Six heavy connections of one polarity meet on this part in a drone: two from batteries and four to the arms. At full thrust each battery brings 445 A and each arm takes 222 A, for short periods. The leads end in 2 mm thick lugs with 5.3 mm eyes or in fuse blocks up to 18 mm wide, side by side, all leaving the same way. The part lies on an insulating holder 16 mm thick. An identical part of the other polarity lies on the holder's far side, turned over end for end, and must be held down without touching this one's fixings. Damp air reaches it. We use 200 a year.

If each battery connection sits between two arms, no stretch of the bar carries more than about 222 A at full thrust. I use copper flat, 19.05 × 6.35 mm, sawn to 136 mm. Across a 5 mm hole, 14.05 × 6.35 = 89 mm² remain, so the density is 2.5 A/mm².

Six M5 threads at 19 mm pitch leave 1 mm between 18 mm fuse blocks. They are tapped through the bar, so the lugs need no nuts behind.

The 4 mm fixing holes sit at −64 and +58 mm from the middle. When the second bar is turned end for end, its screws miss the first bar's by 6 mm, centre to centre. Tin plating keeps the contact faces from tarnishing.

CAD program (CadQuery, mm):

```python
"""Bus bar."""

import cadquery as cq

BUS_L = 136
BUS_W = 19.05
BUS_T = 6.35
BUS_ENDS = (-64, 58)
LUGS_X = (-47.5, -28.5, -9.5, 9.5, 28.5, 47.5)

result = (
    cq.Workplane("XY")
    .box(BUS_L, BUS_W, BUS_T, centered=(True, True, False))
    .faces(">Z")
    .workplane(origin=(0, 0, BUS_T))
    .pushPoints([(x, 0) for x in LUGS_X])
    .hole(5)
    .pushPoints([(x, 0) for x in BUS_ENDS])
    .hole(4)
)
```
